Design the stiff blade that carries a robotic fish's wing stroke out to the tip. Datum: mid-wing at the body's top edge, x towards the tail, y outward along the wing laid flat.

The wing bends about a line near y = 15 with a peak torque of 5.9 N mm, through 25° and about once a second. The blade is fixed under a flat panel whose edge runs in arcs from (−47, 5) through (−45.5, 32.5), (−41, 62), (−25, 62), (−9, 60), (15, 51.5) and (38, 39), then through (42.5, 33.5) to (45, 25.5). Under the panel, the space inboard of y = 36 is taken by a carbon strip.

A soft fin hangs behind the blade. Its free edge is straight, from (38, 39) to (−5.5, 128), and it needs at least 6 mm of blade to hold on to, except in the last 10 mm at its inner end. The tip should trail the root, and nothing may reach past y = 130, where the two wings span 280 mm.

It works in sea water near freezing. Twenty a year, the same piece for both wings.

Stiffness settles this part. All the torque taken as one force at the tip is 5.9 / 115 = 0.051 N, on a blade that stands free from y = 62 to 130. In 1 mm acrylic, reckoned as 12 mm wide, the tip gives 0.051 × 68³ / (3 × 3,000 × 1) = 1.8 mm, against a tip stroke of about 50 mm. PET film of 0.35 mm would give some 30 mm and lose most of the stroke.

I laser-cut it from flat acrylic sheet, and the same piece turned over serves the other wing.

The foot starts at y = 36.5, clear of the carbon strip, and fills the panel's outline, so the joint is broad and the fin's inner end has a base. From a 32 mm seam at the panel's edge the blade sweeps back and narrows to 10 mm at the tip, where there is least to carry. A curved throat leads the rear edge out of the foot without a sharp corner.

The part in CadQuery (millimetres):

```python
"""Leading edge."""

import cadquery as cq

ROOT_RUN = 5
EDGE_T = 1
ROOT_L = 94
FRONT_ARC = [(-ROOT_L / 2, ROOT_RUN), (-45.5, 32.5), (-41, 62)]
SEAM_ARC = [FRONT_ARC[-1], (-25, 62), (-9, 60)]
OUTER_ARC = [SEAM_ARC[-1], (15, 51.5), (38, 39)]
CORNER_ARC = [OUTER_ARC[-1], (42.5, 33.5), (45, 25.5)]
SWEEP_ARC = [FRONT_ARC[-1], (-32.5, 96.5), (-15.5, 130)]
TRAILING_ARC = [(-5.5, 128), (-17, 103), (-22, 79.5)]
THROAT_ARC = [TRAILING_ARC[-1], (-18.5, 67.5), SEAM_ARC[-1]]
WINDOW_W = 25
WINDOW_Y = 17
WINDOW_TO = WINDOW_Y + WINDOW_W / 2
CARBON_W = 6
CARBON_FROM = WINDOW_TO + 0.5
EDGE_FROM = CARBON_FROM + CARBON_W + 0.5


def make_leading_edge():
    """The wing's lever, drawn for the right wing with its underside at z = 0; its upper face meets the panel.
    Its foot runs along the panel's outer border and carries the fin's inner end."""
    return (
        cq.Workplane("XY")
        .moveTo(*FRONT_ARC[0])
        .threePointArc(*FRONT_ARC[1:])
        .threePointArc(*SWEEP_ARC[1:])
        .lineTo(*TRAILING_ARC[0])
        .threePointArc(*TRAILING_ARC[1:])
        .threePointArc(*THROAT_ARC[1:])
        .threePointArc(*OUTER_ARC[1:])
        .threePointArc(*CORNER_ARC[1:])
        .close()
        .extrude(EDGE_T)
        # the foot ends at EDGE_FROM
        .moveTo(0, EDGE_FROM - ROOT_L / 2)
        .rect(2 * ROOT_L, ROOT_L)
        .cutBlind(EDGE_T)
    )


result = make_leading_edge()
```
